Ten parallel blades at 5 mm pitch close each pole of a 690 V air circuit breaker; this one carries 200 A, and 5 kA for 1 s with a first peak of 10.5 kA, which must press its tip on rather than lift it. It turns up to 8° on a 7.95 mm pin, from which y runs back to the fixed contact and z up: a brazed silver-alloy tip, 12 mm high and 4.76 mm wide, sits at y 10.5, z 28, and four 16 mm² braids are welded along a line from (−9.5, −35) to (0, −61), whence the current returns backward. Two springs push at y −7.5, between z 5 and 23, for 55 N at the tip, and a carrier wall at y −17.5, ending at z −38, must stop the blade when open; 48,000 are needed a year.

At 48,000 a year, a flat blade pierced and blanked from copper strip costs little, conducts well, and takes the brazed tip and welded braids. Its 4.76 mm thickness leaves 0.24 mm between neighbours at 5 mm pitch, so each finger can turn by itself.

The blade reaches 61 mm below the pin but has its contact only 28 mm above. The fault current's loop pushes the long lower arm forward, and so presses the tip on its pad.

The body is 15 mm wide with the 8.2 mm hole in its middle. That leaves 6.8 × 4.76 = 32 mm², or 200/32 = 6.2 A/mm², over a short neck. This is the place to watch in the temperature-rise test.

The front edge is straight where the springs push. Lower down, a heel steps forward to meet the carrier wall when the contacts open. Below it the edge slopes for 28 mm, which gives the four braids room side by side.

The model, in build123d:

```python
"""Contact finger, drawn flat: x is the brief's y, and y its z. Both count from the carrier's pivot, so the finger's pin stands at (13.5, 52)."""

import math
from build123d import *

def polar(radius, angle, centre=(0, 0)):
    return centre[0] + radius * math.cos(math.radians(angle)), centre[1] + radius * math.sin(math.radians(angle))


T5 = 4.76
BRAIDS = 4
BRAID_LAYER = 3
BRAID_EDGE = 3.5
BRAID_LAND = 2 * BRAID_EDGE + (2 * BRAIDS - 1) * BRAID_LAYER
FINGER_PIVOT, FINGER_TIP = (13.5, 52), (24, 80)  # on the carrier; more of the finger lies under the pivot than over it, so a fault current presses the tip on
FINGER_BACK = 6
FINGER_ROOT, ROOT_LEAN = (4, 17), -70  # the braids are welded on the edge that runs down from here
FINGER_HORNS = ((15, 106, 2), (9, 106, 2)), ((20, 97, 6), (20, 140, 2.5), (14, 140, 2.5))
PIN = 8


def outline(*corners):
    """A polygon; a third number rounds that corner."""
    with BuildSketch() as flat:
        Polygon(*[c[:2] for c in corners], align=None)
        for radius in sorted({c[2] for c in corners if c[2:] and c[2]}):
            fillet([v for v in flat.vertices() if any(c[2:] == (radius,) and math.dist(c[:2], (v.X, v.Y)) < 1e-5 for c in corners)], radius)
    return flat.sketch


def discs(across, *centres):
    with BuildSketch() as flat:
        with Locations(*centres or [(0, 0)]):
            Circle(across / 2)
    return flat.sketch


def pad(axis, start, end, *sketches, draft=0, mode=Mode.ADD):
    """Extrudes sketches along an axis. They are drawn in (y, z) for X, (x, z) for Y and (x, y) for Z, and draft narrows them toward the end."""
    plane = {"X": Plane.YZ.offset(start), "Y": Plane.XZ.offset(-start), "Z": Plane.XY.offset(start)}[axis]
    way = Vector(*[(end - start) * (a == axis) for a in "XYZ"])
    faces = [plane * face for sketch in sketches for face in sketch.faces()]
    extrude([f if f.normal_at().dot(way) > 0 else -f for f in faces], amount=way.length, taper=draft, mode=mode)


def cut(axis, start, end, *sketches, draft=0):
    pad(axis, start, end, *sketches, draft=draft, mode=Mode.SUBTRACT)


def plate(thick, shapes, *holes):
    """A flat piece on z = 0."""
    with BuildPart() as piece:
        pad("Z", 0, thick, *shapes)
        if holes:
            cut("Z", 0, thick, *holes)
    return piece.part


horn = FINGER_HORNS[0]

tail = polar(BRAID_LAND, ROOT_LEAN, FINGER_ROOT)
edge = outline((*FINGER_ROOT, 0.5), (*tail, 0.5), (17, tail[1], 2), (21, 20, 20), (21, 70, 3), (FINGER_TIP[0], 73), (FINGER_TIP[0], 88, 2), *horn, (FINGER_BACK, 84, 5), (FINGER_BACK, 23, 2), (-4, 20, 1), (-4, 15, 1))

result = plate(T5, [edge], discs(PIN + 0.2, FINGER_PIVOT))
```
